Each finger of a prosthetic hand turns on this body, which also houses its screw drive. The datum is the knuckle axis; y points to the back of the hand, z to the fingertip.

- Knuckle: 3 mm pin in two bushes, 4.5 mm outside, 3 mm long. The finger's cheeks are 8.3 mm apart.
- Screw axis at y = 5.5. A 5.95 mm piston and crosshead run on it and must stop at z = -4. A 2 mm pin at y = 9, z = -23 guides the piston. The crosshead's own 2 mm pin goes in from the side at y = 5.5, z = -16.7, once the crosshead is in the bore.
- Screw bearing: 8 mm across, held by an M9 × 0.75 cap from the lower face at z = -45.2. Above it the screw's collar carries an 8.1 mm washer for the thrust of opening, whose top lies at z = -36.1.
- Crank pin: 3 mm, on an 8.5 mm radius, swinging from -47° to +43° from +y. The open finger must stop at -47°.
- A 1 mm link is pinned at y = 2.1, z = 4.5 and swings with the finger.
- Motor: 12 mm across, parallel at y = -5. Its gearhead, from z = -45.2 to -33.7, is 10 mm across.
- Frame: two M2.5 screws from behind, at y = 12.5, z = -17 and -30. They reach 3.5 mm into the body.
- Thrust up to 1,000 N. 1,000 a year.

Thrust runs from the screw's bearing to the knuckle, so one piece of 7075 holds both, and only the cap's thread lies between them.

The upper part is 8 mm wide, to pass between the cheeks. The 6 mm piston bore leaves 1 mm of wall on each side. The bearing and its M9 thread need more, so the foot widens to 12 mm. Above the foot the front face lies at y = 1.5, 0.5 mm clear of the motor. The foot's own front, at y = 0.1, is 0.1 mm clear of the slimmer gearhead.

Behind the knuckle the body is cut away for the sweep of crank pin and link. What remains does two jobs: a round saddle catches the crank pin of the open finger, and the end of the bore stops the crosshead when the finger is closed. The finger needs no other stops. The piston only pushes the crosshead, so on opening it runs on by itself, and lands on a rubber ring at the screw's collar.

A slit of 1.2 mm from the top lets the 1 mm link swing between two supports of its pin. The M2.5 threads enter from behind and open into the piston bore 4 mm further in, so a longer screw would jam the piston.

The outline is milled from the side, with fillets of 2.1 mm in the hollows for the cutter.

The model, in OpenSCAD:

```openscad
// Knuckle block of a finger.

$fn = 96;
eps = 0.01;

PIN_FIT = 0.02;
LEAD_IN = 0.3;
EYE_LEAD_IN = 0.2;
WIDE_CUTTER_R = 2.1;
M25_SCREW = [2.5, 2.8, 5.6];
FLEX = 13;
FLEX_RANGE = 90;
KNUCKLE_R = 8.5;
KNUCKLE_W = 8;
SLIT_W = 1.2;
SLIT_FLOOR = 1;
PIN_D = 2;
ANCHOR_R = 5;  // the coupling link's fixed pin
ANCHOR_ANGLE = 65;
CRANK_R = 8.5;
CRANK_OPEN = -47;
CRANK_CLEAR = 2.4;
DRAG_L = 12;
SADDLE_D = 3.1;  // the open finger's crank pin lies in a saddle of the block, whose rim is so far below the pin's axis
SADDLE_RIM = 1;
RELIEF_Y = 3.4;  // the block's face in front of crank pin and drag link leans back to this line
SCREW_Y = 5.5;
COLLAR_TOP = -36.7;
COLLAR_H = 1;
END_PLAY = 0.15;
WASHER_T = 0.6;
PISTON_BORE = 6;
PISTON_HEAD = 2.2;
PISTON_PLAY = 0.05;
PIN_WAY = 2.4;
PISTON_FLAT = 2.45;  // a pin across the block lies on the flat, and keeps the piston from turning
GUIDE_Z = -23;
THRUST_H = 3.5;
DISC_SPRING_T = 0.4;
DISC_SPRING_CONE = 0.2;
DISC_SPRINGS = 2;
CAP_THREAD = 9;
CAP_CORE = 8.2;
CAP_RUNOUT = 1.2;
SPINE_FRONT = 1.5;
SPINE_BACK = 12.5;
NECK_FRONT = -4;
NECK_BOTTOM = -12.5;
FOOT_W = 12;
FOOT_FRONT = 0.1;
FOOT_TOP = -35;
FOOT_Z = -45.2;
MOUNT_Z = [-17, -30];  // two M2.5 threads in the block's back
SMALL_BUSH = [3, 4.5, 3];
THRUST_Z = COLLAR_TOP - COLLAR_H - DISC_SPRINGS * DISC_SPRING_T - DISC_SPRING_CONE - THRUST_H;

function polar(r, angle) = [r * cos(angle), r * sin(angle)];

// The height of the drag link's lower pin when the crank pin stands at that angle.
function piston_z(crank) =
    let (p = polar(CRANK_R, crank))
    p[1] - sqrt(pow(DRAG_L, 2) - pow(p[0] - SCREW_Y, 2));

ANCHOR = polar(ANCHOR_R, ANCHOR_ANGLE);
CRANK = polar(CRANK_R, CRANK_OPEN);
SPINE_TOP = CRANK[1] - SADDLE_RIM;
CORE_TOP = COLLAR_TOP + WASHER_T + END_PLAY;
BORE_TOP = piston_z(CRANK_OPEN + FLEX_RANGE) + PISTON_HEAD + PISTON_PLAY;  // the bore's end stops the closing finger
GUIDE = [SCREW_Y + PISTON_FLAT + PISTON_PLAY + PIN_D / 2, GUIDE_Z];
PIN_WAY_AT = [SCREW_Y, piston_z(CRANK_OPEN + FLEX)];

// Cuts a hole down from a face at z = 0.
module tapped(diameter, depth) {
    translate([0, 0, -depth])
        cylinder(h = depth + eps, d = diameter);
}

// Chamfers the mouth of a bore in a face at z = 0, which looks up.
module lead_in(diameter, depth = LEAD_IN) {
    translate([0, 0, -depth - eps])
        cylinder(h = depth + 2 * eps, r1 = diameter / 2 - eps, r2 = diameter / 2 + depth + eps);
}

// Side view: y to the right, z up.
module block_face() {
    face = polar(CRANK_R, CRANK_OPEN + FLEX_RANGE)[0] - CRANK_CLEAR;
    // rounds the hollow corners
    offset(r = -WIDE_CUTTER_R) offset(delta = WIDE_CUTTER_R)
        difference() {
            union() {
                circle(KNUCKLE_R);
                polygon([
                    [FOOT_FRONT, FOOT_Z], [SPINE_BACK, FOOT_Z],
                    [SPINE_BACK, SPINE_TOP - 1.5], [SPINE_BACK - 1.5, SPINE_TOP],
                    [NECK_FRONT, SPINE_TOP], [NECK_FRONT, NECK_BOTTOM],
                    [SPINE_FRONT, NECK_BOTTOM], [SPINE_FRONT, FOOT_TOP + 1.2],
                    [FOOT_FRONT, FOOT_TOP]
                ]);
            }
            // sweep of the crank pin and the drag link
            polygon([[RELIEF_Y, SPINE_TOP], [15, SPINE_TOP], [15, KNUCKLE_R], [face, KNUCKLE_R]]);
        }
}

module cross_holes() {
    circle(d = SMALL_BUSH[1]);
    translate(ANCHOR) circle(d = PIN_D - PIN_FIT);
    translate(GUIDE) circle(d = PIN_D - PIN_FIT);
    translate(CRANK) circle(d = SADDLE_D);
    translate(PIN_WAY_AT) circle(d = PIN_WAY);
}

difference() {
    rotate([90, 0, 90])
        linear_extrude(height = FOOT_W, center = true)
            difference() {
                block_face();
                cross_holes();
            }

    // the block is narrower above its foot
    for (x = [1, -1])
        translate([x * (KNUCKLE_W / 2 + 5) - 5, -20, FOOT_TOP])
            cube([10, 40, 50]);

    // piston bore, core and thread of the cap
    for (bore = [[PISTON_BORE, BORE_TOP], [CAP_CORE, CORE_TOP], [CAP_THREAD, THRUST_Z + CAP_RUNOUT]])
        translate([0, SCREW_Y, FOOT_Z - eps])
            cylinder(h = bore[1] - FOOT_Z + eps, d = bore[0]);
    translate([0, SCREW_Y, CORE_TOP])
        rotate([180, 0, 0])
            lead_in(PISTON_BORE);

    for (x = [1, -1])
        translate([x * KNUCKLE_W / 2, 0, 0])
            rotate([0, x * 90, 0])
                lead_in(SMALL_BUSH[1]);
    for (at = [ANCHOR, GUIDE])
        translate([-KNUCKLE_W / 2, at[0], at[1]])
            rotate([0, -90, 0])
                lead_in(PIN_D - PIN_FIT, EYE_LEAD_IN);

    // slit
    translate([-SLIT_W / 2, -15, SLIT_FLOOR])
        cube([SLIT_W, 30, 10]);

    for (z = MOUNT_Z)
        translate([0, SPINE_BACK, z])
            rotate([-90, 0, 0])
                tapped(M25_SCREW[0], SPINE_BACK - SCREW_Y);
}
```
